Inside a robot's wheel motor, the wound stator and a parking brake must be held on a fixed axle. This part joins the three.

All positions run along the axle from its collar face, outboard positive.
- Axle seat: 22.04 diameter, from 0 to 24.7. Its key is 6 wide, 14 long with round ends, centred at 8, and stands 2.5 proud.
- A 7 mm lead hole leaves the axle at 14, opposite the key.
- Stator: bore 90, from -3 to 27, glued to this part. A tongue 11.8 wide projects 1.5 into its bore on the lead side, and the phase leads run there.
- Brake: 80 outside, 37 bore. Its mounting face is at 12, with three M4 threads on a 60 circle, and its body reaches inboard to -11.
- A rotating boss, 76 across, begins at 20.
- Torque: 38 N m peak, reversing. Heat should pass to the axle.
- 400 a year.

The brake has to sit mostly inside the stator, so the part is a hub and a rim joined by a thin web. The hub is 36 across and 16 long. The web is 4 thick, with the brake against its inboard face. It ends at 16, which leaves 4 mm before the rotating boss for the screw heads.

The rim is 89.96 outside and 80.2 inside, so stator and brake both slide in. A 2 mm lip at the inboard end stops the stator.

At the key, 38 N m / 11 mm is 3.45 kN on 2.5 × 8 mm of straight flank: 173 MPa, below yield for 6061-T6. The 22.00 bore grips the axle by 0.04, which shares the load and stops rocking on reversal.

A 12 mm slot through web and rim passes the leads and takes the stator's tongue. Round and concentric throughout, it is turned from bar. The slot and holes are then milled and the keyway broached. Aluminium also carries the heat inward.

CAD program (build123d, mm):

```python
"""Stator carrier. +z is outboard; z = 0 lies 39 outboard of the axle's collar face, which is at z = -39."""

import math
from build123d import *

STACK_L = 30
STACK_TOP = -12
STACK_BORE = 90
STACK_LOW = STACK_TOP - STACK_L
SEAT_D = 22
CARRIER_Z = -39
CARRIER_HUB_L = 16
CARRIER_WEB = 4
CARRIER_TOP = CARRIER_Z + CARRIER_HUB_L
KEY_W = 6
KEY_SINK = 3.5
LEAD_D = 7
LEAD_Z = CARRIER_TOP - CARRIER_WEB / 2
LEAD_SLOT_W = 12
BRAKE_D = 80
BRAKE_TOP = CARRIER_TOP - CARRIER_WEB
BRAKE_CIRCLE = 60
SLIP = 0.04
LOW = (Align.CENTER, Align.CENTER, Align.MIN)
CUT = Mode.SUBTRACT


def polar(r, angle):
    return r * math.cos(math.radians(angle)), r * math.sin(math.radians(angle))


def circle(d, count, start=0):
    return [polar(d / 2, start + 360 * k / count) for k in range(count)]


def chamfered(points):
    """An outline whose corners (r, z, c) are broken by c."""
    out = []
    for k, point in enumerate(points):
        if len(point) == 2:
            out.append(point)
            continue
        for other in (points[k - 1], points[(k + 1) % len(points)]):
            share = point[2] / math.dist(point[:2], other[:2])
            out.append(tuple(a + (b - a) * share for a, b in zip(point[:2], other[:2])))
    return out


def outline(points, plane=Plane.XY):
    with BuildSketch(plane) as sketch:
        with BuildLine():
            Polyline(*points, close=True)
        make_face()
    return sketch.sketch


def turned(points, mode=Mode.ADD):
    revolve(outline(chamfered(points), Plane.XZ), Axis.Z, mode=mode)


def relief(root, d, low, high):
    turned([(root / 2, low), (d / 2, low), (d / 2, high), (root / 2, high)], CUT)


def rod(d, low, high, places=((0, 0),), mode=Mode.ADD):
    with Locations(*[(x, y, low) for x, y in places]):
        Cylinder(d / 2, high - low, align=LOW, mode=mode)


def holes(d, low, high, places=((0, 0),)):
    rod(d, low, high, places, CUT)


def slab(size, low, high, places=((0, 0),), r=0, mode=Mode.ADD):
    with BuildSketch(Plane.XY.offset(low)) as sketch:
        with Locations(*places):
            RectangleRounded(*size, r) if r else Rectangle(*size)
    extrude(sketch.sketch, high - low, mode=mode)


BRAKE_SCREWS = circle(BRAKE_CIRCLE, 3)
CARRIER_R, CARRIER_HUB_R, CARRIER_BORE_R, CARRIER_LIP = (STACK_BORE - SLIP) / 2, 18, BRAKE_D / 2 + 0.1, 2
KEYWAY_TO = SEAT_D / 2 + KEY_W - KEY_SINK + 0.3
CARRIER_LOW, LEAD_FLOOR = STACK_LOW - CARRIER_LIP, LEAD_Z - LEAD_D / 2
CARRIER_OUTLINE = [(SEAT_D / 2, CARRIER_Z, 0.5), (SEAT_D / 2, CARRIER_TOP), (CARRIER_BORE_R, CARRIER_TOP), (CARRIER_BORE_R, STACK_TOP), (CARRIER_R, STACK_TOP, 0.7),
                   (CARRIER_R, STACK_LOW), (CARRIER_R + 2, STACK_LOW), (CARRIER_R + 2, CARRIER_LOW), (CARRIER_BORE_R, CARRIER_LOW, 0.5), (CARRIER_BORE_R, CARRIER_Z)]

with BuildPart() as carrier:
    turned(CARRIER_OUTLINE)
    relief(2 * CARRIER_HUB_R, 2 * CARRIER_BORE_R, CARRIER_Z, BRAKE_TOP)  # seat of the brake
    slab((KEYWAY_TO, KEY_W), CARRIER_Z, CARRIER_TOP, [(KEYWAY_TO / 2, 0)], mode=CUT)
    slab((STACK_BORE, LEAD_SLOT_W), LEAD_FLOOR, STACK_TOP, [(-STACK_BORE / 2, 0)], mode=CUT)  # the cores' way through the web
    slab((STACK_BORE / 2, LEAD_SLOT_W), CARRIER_LOW, STACK_TOP, [(-STACK_BORE / 2, 0)], mode=CUT)  # and along the rim, where the stack's key runs too
    holes(4.5, BRAKE_TOP, CARRIER_TOP, BRAKE_SCREWS)

result = carrier.part
```
